A robot's wrist is kept level by rods, and this is the straight middle of one of them. A cast-steel eye closes each end.
- The eyes' pins are 1,250 mm apart. Each eye ends in a 60 mm square shoulder, 95 mm from its pin.
- From each shoulder a spigot goes 12 mm into this part. It is 51.2 mm square at the root and tapers slightly.
- The rod carries 12.5 kN in work. Allow 25 kN, push or pull, for an emergency stop.
- On one side it passes a row of screw heads, 35 mm from the rod's centreline.
- Dusty hall; 300 a year are needed.

Two shoulders 95 mm from pins 1,250 mm apart leave 1,060 mm, and a sawn length of S355 square tube fills that with no other forming. A 60 × 60 × 4 section matches the eyes' shoulders for an all-round weld. Its 52 mm inside takes the spigots with 0.4 mm a side, so they centre the eyes before welding. The seam inside a welded tube can stand higher than this gap, and the wall may be 0.4 mm over size, so each end is first ground out, 15 mm deep, until its spigot goes home. The half width of 30 mm passes the screw heads by 5 mm; a 70 mm tube would touch them.

Strength isn't the limit. The section has about 830 mm² where it is drilled, so 25 kN gives 30 MPa, and buckling is far off, with an Euler load near 580 kN. In work it shortens or stretches by less than 0.1 mm, which keeps the wrist steady.

Closed at both ends, the tube would trap hot air and blow through the last weld. Three 6 mm holes in one face let it out, one 35 mm from each end and one at the middle.

The part in CadQuery (millimetres):

```python
"""Rear rod tube, along x from one sawn end, which lies 95 from that eye's pin."""

import cadquery as cq

LOWER_ARM = 1250
ROD_A = 60
ROD_WALL = 4
EYE_REACH = 95

REAR_TUBE = LOWER_ARM - 2 * EYE_REACH
ROD_CORNER = 8
REAR_TUBE_VENTS = [(x - EYE_REACH, 0) for x in (130, 625, 1120)]  # let the air out in welding
length = REAR_TUBE
vents = REAR_TUBE_VENTS

half = ROD_A / 2
bore = (
    cq.Workplane("YZ")
    .rect(ROD_A - 2 * ROD_WALL, ROD_A - 2 * ROD_WALL)
    .extrude(length)
    .edges("|X")
    .fillet(ROD_CORNER - ROD_WALL)
)
vent_holes = (
    cq.Workplane("XY", origin=(0, 0, half))
    .pushPoints(vents)
    .circle(6 / 2)
    .extrude(-(ROD_WALL + 1))
)
tube = (
    cq.Workplane("YZ")
    .rect(ROD_A, ROD_A)
    .extrude(length)
    .edges("|X")
    .fillet(ROD_CORNER)
    .cut(bore)
    .cut(vent_holes)
)

result = tube
```
